We need the straight-through body of a three-port vacuum tee, 2,000 a year. Take the point where the port axes cross as the origin, with the run along X. At x = ±58 mm it meets flange necks of 53 mm outside diameter and 1.5 mm wall, end to end. A branch of the same tube section leaves at 90° along −Y, its axis through the origin, and the way between all three ports must stay at least 45 mm clear. The joints are permanent, must hold high vacuum and may not trap gas. Expect 1 bar from outside, 3.4 bar gauge inside during purging, a 150 °C bake, dry gases, and 250 N sideways at any port's face, 70 mm from the origin.

The flange necks set the section, so this is stock 304 tube, 53 × 1.5 mm and 116 mm long. 304 welds well and needs no coating in dry gas.

The opening is a 90° vee, cut from the −Y side down to the axis. It is 53 mm wide and 26.5 mm deep. Each flank halves the corner between run and branch, so a branch mitred at 45° meets it wall to wall, and a TIG weld can fuse the full edge. A round hole with a saddle-cut branch would leave feather edges at the sides, because the two diameters are equal.

The vee leaves 31.5 mm of whole tube at each end. One 90° cutter finishes both flanks, with the tube held over plugs so that the thin wall doesn't spring. The tube is sawn 1 mm long at each end and faced after the branch is welded, because that one-sided weld bows it.

CAD program (CadQuery, mm):

```python
"""Run tube. Straight tube along X, notched for the branch."""

from math import radians, tan
import cadquery as cq

LEG = 70  # centre to sealing face, standard for a metric KF50 tee
TUBE_D = 53
WALL = 1.5
BORE_D = TUBE_D - 2 * WALL
SEAM_ANGLE = 90  # each flank halves a corner, so that the walls meet edge to edge inside and out
FLANGE_L = 12  # the neck keeps the weld clear of the recess and of the clamp's twist
TUBE_END = LEG - FLANGE_L


def seam_vee():
    """The branch's share of the body, seen from above."""
    half_width = LEG * tan(radians(SEAM_ANGLE / 2))
    return (
        cq.Workplane("XY")
        .polyline([(0, 0), (-half_width, -LEG), (half_width, -LEG)])
        .close()
    )


run = (
    cq.Workplane("YZ")
    .circle(TUBE_D / 2)
    .circle(BORE_D / 2)
    .extrude(TUBE_END, both=True)
    .cut(seam_vee().extrude(TUBE_D, both=True))
)

result = run
```
